Splinters and film fall between the end roller of a pallet deck and the sensors beyond it. A cover is wanted over each of four sensors per vehicle, 160 a year, the same for both sensor types.

Datum: distance outward from the deck's middle, height above the floor.
- It rests on a steel flange, flat from 531.5 to 552 mm out, 284 mm high, with two M5 threads at 541 mm, 55 mm either side of the sensor's middle.
- The end roller is 80 mm in diameter, 437 mm out, with its axis 265 mm high. It is driven, in both directions.
- The sensors are 36 mm wide. Two of the four look upward through a barrel of 14 mm diameter, 590 mm out, whose top is 276 mm high. The view must stay open.
- Nothing, screw heads included, may be higher than 290 mm.
- A hand may lean on it with 200 N.

Only 6 mm of height is free above the flange, and a button-head M5 screw needs 2.75 of it. A flat 3 mm plate fits, with its screw heads ending at 289.75 mm. It is laser-cut from S235 and zinc-plated, since chips and pallets would soon scratch paint here.

The plate is 109 mm long and 150 mm wide. Inward it ends 476 mm out, about 4 mm from the roller's surface, so little can fall through. When the roller turns down toward the plate, it can draw a finger into that gap, which should be 5 mm at most. If the plate ended 482 mm out, the gap would be about 9 mm. Outward it reaches 585 mm.

A 24 mm round cut, centred 590 mm out, opens the outer edge as a notch. It leaves 5 mm round the barrel of an upward-looking sensor. Over the other type it does no harm, so all four covers are alike.

The longer overhang is 55.5 mm. A hand's 200 N at its edge gives 11.1 N m over 225 mm³, or 49 MPa, so the plate needs no fold to stiffen it.

The model, in CadQuery:

```python
"""Sensor cover. x runs outward from the deck's middle, y from the sensor's middle, and z up from the flange's top, 284 mm above the floor."""

import cadquery as cq

CLEARANCE = {3: 3.4, 4: 4.5, 5: 5.5, 6: 6.6, 8: 9, 10: 11, 12: 13.5}
SKIN = 3
COVER = (476, 585, 150)  # the inner edge stands 4 from the driven end roller, so that no finger is drawn in
COVER_SCREWS = [(541, -55), (541, 55)]
LENS_X = 590

cover = (
    cq.Workplane("XY")
    .moveTo((COVER[0] + COVER[1]) / 2, 0)
    .rect(COVER[1] - COVER[0], COVER[2])
    .extrude(SKIN)
    .edges("|Z")
    .fillet(4)
)
screw_holes = cq.Workplane("XY").pushPoints(COVER_SCREWS).circle(CLEARANCE[5] / 2).extrude(SKIN)
lens_notch = cq.Workplane("XY").moveTo(LENS_X, 0).circle(24 / 2).extrude(SKIN)

result = cover.cut(screw_holes).cut(lens_notch)
```
